The user lifts and swings a pump's barrel clamp by this grip. Its datum is the centre of the clamp bar's top face.

The bar is 14.4 mm wide. An M4 stud from the post below stands 7 mm out of it; the grip must pull the bar tight onto the post and stay tight while it is twisted. With the clamp right down, the grip sits in a slot: walls 17 mm apart, centred on the stud, rising 16 mm above the bar. The slot is open at front and rear, where finger and thumb come in. The grip shouldn't stand above those walls.

Lifting takes up to 17 N against a spring, and someone will lift the whole 4 kg pump by it. Expect wet gloves, salt solutions and solvents. 400 a year.

Wet fingers need an edge to pull on and not just friction. So the grip has a 15 mm head over a 12 mm waist, which puts a 1.5 mm overhang above the fingertips, reached by a slope 4 mm long.

The slot sets the rest. A 15 mm head leaves 1 mm to each wall, and a height of 14.5 mm keeps the top 1.5 mm below them. Space for fingers is tight with the clamp right down. The foot widens to 14.4 mm, the bar's own width, to spread the clamping.

It is turned from 6061-T6 and tapped from the foot, parted off and faced. The M4 thread is 8.5 mm deep for 7 mm of stud, so the foot seats before the stud bottoms; threadlocker holds it against twisting. Lifting the pump puts only 40 N on that thread. Anodising stands up to the salt solutions.

The model, in build123d:

```python
"""Clamp knob."""

from math import radians, tan
from build123d import *

PITCH = {2.5: 0.45, 3: 0.5, 4: 0.7, 5: 0.8}
BAR = (14.4, 95, 6)
GRIP_D, GRIP_WAIST, GRIP_H, GRIP_HEAD = 15, 12, 14.5, 3
GRIP_TAP = 8.5
DOWN = Rot(180, 0, 0)


def turned(profile):
    """A solid about Z through (radius, z)."""
    with BuildPart() as body:
        with BuildSketch(Plane.XZ):
            Polygon(*profile, align=None)
        revolve(axis=Axis.Z)
    return body.part


def tapped(d, depth):
    """A blind thread, drilled three pitches deeper, down from z = 0."""
    core, end = (d - PITCH[d]) / 2, depth + 3 * PITCH[d]
    return turned([(0, 0), (0, -end - core * tan(radians(20))), (core, -end), (core, -depth), (d / 2, -depth), (d / 2, 0)])


def sink(hole, facing, points):
    """Cuts the hole at each point of a face that looks the way of facing."""
    for point in points:
        add(Pos(point) * facing * hole, mode=Mode.SUBTRACT)


def grip_profile():
    head, waist, foot = GRIP_D / 2, GRIP_WAIST / 2, BAR[0] / 2
    neck = GRIP_H - GRIP_HEAD
    return [(head - 0.5, GRIP_H), (head, GRIP_H - 0.5), (head, neck), (waist, neck - 4), (waist, 4), (foot, 1), (foot, 0)]


with BuildPart() as knob:
    add(turned([(0, GRIP_H), *grip_profile(), (0, 0)]))
    sink(tapped(4, GRIP_TAP), DOWN, [(0, 0, 0)])

result = knob.part
```
